Four holes in the lid of a cat toy each need a smooth edge through which a 26 mm plush ball pops up, so 240,000 of these are wanted a year. Each fits by hand into a 40.2 mm hole in a 2 mm ABS lid and must stay there when a cat claws at it. Measured from the lid's upper face and the hole's axis, the ball stops with its centre 0.5 mm up and 2.2 mm off the axis, a bowl begins 4.7 mm down, and the next hole is 55 mm away.

Claws and a snap fit both ask for a tough plastic that gives without cracking, so I mould it in PP.

The bore is 37 mm at its narrowest. With the ball 2.2 mm off centre, 18.5 − 13 − 2.2 = 3.3 mm stays free on the tight side. Below that the bore flares to 38.2 mm, which guides the ball in from underneath.

A 46 mm flange, 3 mm high, covers the edge of the hole, and its upper edges are rounded 2 mm for paws. The 40 mm skirt reaches 4 mm down and stays clear of the bowl. Two barbs, each 14 mm wide, stand out to 41 mm across and catch 0.4 mm under the lid on each side. With only two of them, the ring can go slightly oval as it is pressed in. They sit 0.2 mm below the lid's underside so that they can spring out fully. Two slides in the tool close round the skirt to form them.

The model, in OpenSCAD:

```openscad
/* Rim. Stands on the lid's face at z = 0. */

$fn = 96;

WALL = 2;
RIM_D = 46;
RIM_BORE = 37;
RIM_H = 3;
SKIRT_D = 40;
SKIRT_L = 4;
BARB = 0.5;
BARB_W = 14;
ROUND = 2;

bore = RIM_BORE / 2;
skirt = SKIRT_D / 2;
hook = -WALL - 0.2;
lean = atan(0.15 / (RIM_H + WALL));  // of the bore's wall

function arc(x, y, r, from, to, steps = 24) =
    [for (i = [0:steps]) let (a = from + (to - from) * i / steps) [x + r * cos(a), y + r * sin(a)]];

module section() {
    polygon(concat(
        [[bore, -WALL], [bore + 0.6, -SKIRT_L], [skirt - 0.2, -SKIRT_L], [skirt, hook - 1.4], [skirt, 0],
         [RIM_D / 2, 0]],
        arc(RIM_D / 2 - ROUND, RIM_H - ROUND, ROUND, 0, 90),
        arc(bore + 0.15 + ROUND * tan(45 - lean / 2), RIM_H - ROUND, ROUND, 90, 180 - lean)
    ));
}

// Two barbs snap under the lid
module barbs() {
    intersection() {
        rotate_extrude()
            polygon([[skirt - 0.5, hook], [skirt + BARB, hook], [skirt + BARB, hook - 0.3], [skirt - 0.5, hook - 1.8]]);
        cube([RIM_D, BARB_W, 3 * SKIRT_L], center = true);
    }
}

union() {
    rotate_extrude() section();
    barbs();
}
```
